One bar keeps a crawler's camera level while a lifting arm raises it: arm and bar form a parallelogram. 120 a year.

Both pivots of the arm are 370 mm apart, and so must yours be. At each end a 6 mm shoulder screw passes through a slot 8.6 mm wide; a pressed plain bush, 6 x 8 x 8 mm, runs on it. With the arm down, the slot's floor at the lower end lies 7 mm below the screw's centre. The arm's back passes 11.9 mm above the bar's centre line at the closest. Under it, 282 mm from the arm's lower pivot, a plastic rest 16 mm long straddles the bar: its slot is 10 mm wide, and the roof, with corners of 3.2 mm radius, comes down to 5.4 mm above the centre line.

A blow from below on the camera is the worst load. Short of the arm's end stop, a clutch limits it to 1,600 N of compression in the bar. The bar swings through 55 degrees in spray and grit, with no lubrication.

A straight bar with two eyes is enough, and buckling sizes it. I cut it by laser from 8 mm stainless 304, which also fills the 8.6 mm slots with 0.3 mm on each side and matches the bush's length. In the rest's slot it keeps 1 mm on each side and 1.4 mm above, but its upper edges pass the rounded corners by only 0.1 mm when the bar lies against one side of its slots. The program draws the long edges sharp; break them by 0.5 mm.

An 8 x 8 mm section has a second moment of 341 mm⁴. Pinned over 370 mm it buckles at π² x 193,000 x 341 / 370² = 4,700 N, three times the load. A 5 mm bar of the same height could buckle sideways at about 1,200 N if its ends tilt in their slots.

The eyes are 13 mm across, which leaves 0.5 mm over the slot's floor and 2.5 mm of metal round each 8 mm bore. Their net section of 40 mm² sees 40 MPa. Fillets of 8 mm lead from eye to bar. The laser's edge is too rough for a bush, so both bores are reamed, 370 mm apart, because an error there would tilt the camera.

The part in OpenSCAD (millimetres):

```openscad
// Link.

$fn = 96;

ARM_L = 370;
LINK_T = 8;
LINK_H = 8;
LINK_EYE_R = 6.5;
LINK_BUSH = [6, 8, 8];

eps = 0.01;

module circles(spots, d) {
    for (spot = spots)
        translate(spot) circle(d = d);
}

module link_outline() {
    offset(r = -LINK_T) offset(delta = LINK_T) {
        translate([-ARM_L / 2, 0]) square([ARM_L, LINK_H], center = true);
        circles([[0, 0], [-ARM_L, 0]], 2 * LINK_EYE_R);
    }
}

module link() {
    difference() {
        linear_extrude(LINK_T) link_outline();
        translate([0, 0, -eps])
            linear_extrude(LINK_T + 2 * eps)
                circles([[0, 0], [-ARM_L, 0]], LINK_BUSH[1]);
    }
}

link();
```
